Beside the patient's right hip, a gait trainer needs a post that joins the powered leg, the frame's tubes and the armrest. Heights are from the post's foot; "out" is away from the patient.

- Inner side: an 8 mm thick pad, 42 × 128, lies on it, centred at 87. Four M8 screws at 37 and 137, 11 mm before and behind the middle, reach 4.5 mm past it.
- Rear: two 25.4 mm tubes end on it at 15 and 145, 80 mm out from the pad's seat.
- Front: the armrest's 25.4 mm tube slides in at 159, also 80 mm out, through a sleeve that ends there.
- Top, at 175: a flat plate.
- Outer side: a sheet cover on three M6 screws at 54, 89 and 124, with no access from inside.
- Loads: 600 N of patient's weight on the pad's side, and 110 N·m from the hip drive.
- 100 a year.

The powered leg hangs on the inner side while the tubes that carry it run 80 mm further out, so the post is twisted as well as bent. A closed box resists that best. I use 101.6 × 50.8 × 3 mm tube in S355, sawn to 175 mm, with its long side running outward. It bridges the distance in one piece and gives every neighbour a flat face. The hip's 110 N·m leaves through the two tubes, 130 mm apart, as a pair of 850 N forces.

All other features are holes:
- four of 9 mm in the inner wall, which clear the tips of the M8 screws;
- three of 9 mm in the outer wall for M6 rivet nuts, which are set from outside;
- one of 26 mm in the front wall only, so that the armrest's tube can slide into the post when it is set short.

The model, in OpenSCAD:

```openscad
/*
Right side post.

The origin is at its foot, in the middle of the tube's section; x points forward, y toward the patient and z up.
*/

$fn = 96;

HEAVY_PLATE = 7.94;
TUBE_CORNER = 4;
SQUARE = 31.75;
CLEAR_8 = 9;
RIVET_NUT_HOLE_6 = 9;
PELVIC_Y = 310;
JOINT_Y = 222;                                            // the pad's inner face, from the product's middle
SIDE_Z = [675, 850];
SIDE_POST_D = 50.8;
SIDE_POST_W = 101.6;
SIDE_POST_WALL = 3;
SIDE_POST_Y = JOINT_Y + HEAVY_PLATE + SIDE_POST_W / 2;
SIDE_COVER_SCREWS = [729, 764, 799];
HANGER_BOLTS = [for (x = [-11, 11], z = [-50, 50]) [x, z]];
HANGER_BOLT_Z = 762;
ARM_Z = SIDE_Z[1] - SQUARE / 2;
ARM_WAY_D = 26;
ARM_WAY = [PELVIC_Y - SIDE_POST_Y, ARM_Z - SIDE_Z[0]];
side = -1;

module cross_holes(d, starts, turn, depth) {
    for (p = starts)
        translate(p)
            rotate(turn)
                cylinder(d = d, h = depth);
}

module rounded_rectangle(w, h, r) {
    offset(r = r)
        square([w - 2 * r, h - 2 * r], center = true);
}

module box_section(w, h, wall) {
    difference() {
        rounded_rectangle(w, h, TUBE_CORNER);
        rounded_rectangle(w - 2 * wall, h - 2 * wall, TUBE_CORNER - wall);
    }
}

difference() {
    linear_extrude(height = SIDE_Z[1] - SIDE_Z[0])
        box_section(SIDE_POST_D, SIDE_POST_W, SIDE_POST_WALL);

    cross_holes(RIVET_NUT_HOLE_6, [for (z = SIDE_COVER_SCREWS) [0, 0, z - SIDE_Z[0]]],
                [-90 * side, 0, 0], SIDE_POST_W);

    // for the hanger screws' tips
    cross_holes(CLEAR_8, [for (b = HANGER_BOLTS) [b[0], 0, HANGER_BOLT_Z + b[1] - SIDE_Z[0]]],
                [90 * side, 0, 0], SIDE_POST_W);

    // the arm tube slides in here
    cross_holes(ARM_WAY_D, [[0, side * ARM_WAY[0], ARM_WAY[1]]],
                [0, 90, 0], SIDE_POST_D);
}
```
